- Shows the panel's single-line diagram on the front of a switchgear door, at eye level.
- Sits on a flat, painted steel door with four M3 threaded holes, 112 mm apart across and 184 mm apart in height.
- From the middle of these holes, a title plate begins 106 mm above and a glazed grille about 180 mm below.
- Indoors; wiped clean now and then; the door may warm by 30 K. No load.
- 300 a year.

A diagram needs a flat, stiff face that stays readable, so this is a 2 mm acrylic plate, laser-cut in one pass with its holes. It measures 126 × 200 mm. That leaves 7 mm from the hole centres to the long edges and 8 mm to the ends, and keeps the upper edge 6 mm below the title plate.

Acrylic grows more than steel. The farthest holes lie 215 mm apart, from corner to corner, and over 30 K the difference there is about 215 × 30 × 58 × 10⁻⁶ = 0.37 mm. The holes are Ø3.4 for M3 screws, and two of them together give 0.4 mm. That leaves only 0.03 mm for errors in the holes' places, which easily reach 0.1 mm in plate and door, so a warm plate can jam on its screws and bow. Before it is made, the holes, which are still Ø3.4 in the model, must be opened to Ø4: two of them then give 1 mm, and an M3 button head, 5.7 mm across, still covers them. The screws are tightened only lightly, so that the plate can slide. The corners have a radius of 3 mm, so they don't catch a cloth.

The part in CadQuery (millimetres):

```python
"""Mimic plate."""

import cadquery as cq

T = 2
MIMIC = (126, 200)
CLEAR = {3: 3.4, 4: 4.5, 5: 5.5, 6: 6.6, 8: 9, 10: 11, 12: 13.5, 16: 17.5}

plate = (
    cq.Workplane("XY")
    .box(*MIMIC, T, centered=(True, True, False))
    .edges("|Z")
    .fillet(3)
    .faces(">Z")
    .workplane(origin=(0, 0, T))
    .rarray(MIMIC[0] - 14, MIMIC[1] - 16, 2, 2)
    .hole(CLEAR[3])
)

result = plate
```
